This closes the back of a power cabinet. Datum: the cabinet's left corner at the floor, seen from the front; x right, z up.

The frame reaches from x 0 to 800 and z 72 to 1,833. It has M5 threads at x 20 and 780, z 200, 700, 1,200 and 1,700.

Cables that pass:
- a gland M32 at x 722, z 770, and a gland G1/2 at x 660, z 770;
- two water-cooled cables, 24 mm thick, at x 638 and 682, z 640. They carry 1,600 A at 2.3 kHz, one out and one back. Their fittings, 31 mm across, must pass too. Two insulating clamps, each 170 mm wide and 44 mm high, meet at z 640 and hold them with M6 screws at x 585 and 735, z 618 and 662.

It comes off for service. Dry room, 20 a year.

The heavy cables decide this panel. If each had its own hole in a steel sheet, the steel round it would form a closed ring about 1,600 A at 2.3 kHz, and would heat up. Both therefore leave through one window, so that the sheet rings no net current.

The window is 130 x 64 mm with 10 mm corners. It passes both fittings side by side, which need 44 + 31 = 75 mm, and the clamps still cover it. Four 6.6 mm holes take the clamps' screws.

The panel is flat aluminium sheet, 2 mm thick, cut by laser and powder-coated. Even with one window, steel would be wrong so near the cables. At the window's rim, 32 mm above a cable's axis, the pair still makes about 6,400 A/m in free air, against 8,000 from one cable alone, and at 2.3 kHz that heats mild steel. Aluminium isn't magnetic and conducts well, so it heats far less. The frame's posts hold it along both sides, so it needs no folds. It measures 792 x 1,753 mm, 4 mm inside the frame's edges all round. Eight 5.5 mm holes fit the M5 screws. The coating parts the panel from the frame, and would leave it without an earth. The top two screws, at z 1,700, therefore have serrated washers under their heads, which bite through the coating; they go back each time the panel has been off. The posts' designer is asked to keep the two M5 threads there free of paint, so that these screws earth the panel to the frame. The two gland holes are 0.4 mm larger than the threads, to leave room for the coating.

The model, in OpenSCAD:

```openscad
// Power back, of aluminium sheet: steel would heat up so near the coil cables. Both leave by one window, so that no metal rings a single one, and their unions pass.

$fn = 96;

CLEAR_5 = 5.5;
CLEAR_6 = 6.6;
TUBE = 40;
ROOF_T = 2;
POWER_WIDTH = 800;
POWER_SILL = 72;
POWER_TOP = 1833;
POWER_SCREWS = [200, 700, 1200, 1700];
CABLE_WINDOW = [130, 64];
CABLE_WINDOW_AT = [660, 640];
CLEAT_SCREWS = [75, 22];
SMALL_GLAND = 20.96;
LARGE_GLAND = 32;
POWER_LINK_GLAND = [722, 770];
POWER_SIGNAL_GLAND = [660, 770];

// A rectangle about the origin, its corners rounded by r.
module slab(size, r) {
    offset(r) square([size.x - 2 * r, size.y - 2 * r], center = true);
}

// Drawn as seen from the front.
module back_panel() {
    difference() {
        translate([POWER_WIDTH / 2, (POWER_SILL + POWER_TOP) / 2])
            slab([POWER_WIDTH - 8, POWER_TOP - POWER_SILL - 8], 4);
        for (x = [TUBE / 2, POWER_WIDTH - TUBE / 2], y = POWER_SCREWS)
            translate([x, y]) circle(d = CLEAR_5);
        translate(POWER_LINK_GLAND) circle(d = LARGE_GLAND + 0.4);
        translate(POWER_SIGNAL_GLAND) circle(d = SMALL_GLAND + 0.4);
    }
}

translate([0, 0, -ROOF_T])
    linear_extrude(ROOF_T)
        difference() {
            back_panel();
            translate(CABLE_WINDOW_AT) {
                slab(CABLE_WINDOW, 10);
                for (x = [-1, 1], y = [-1, 1])
                    translate([x * CLEAT_SCREWS.x, y * CLEAT_SCREWS.y]) circle(d = CLEAR_6);
            }
        }
```
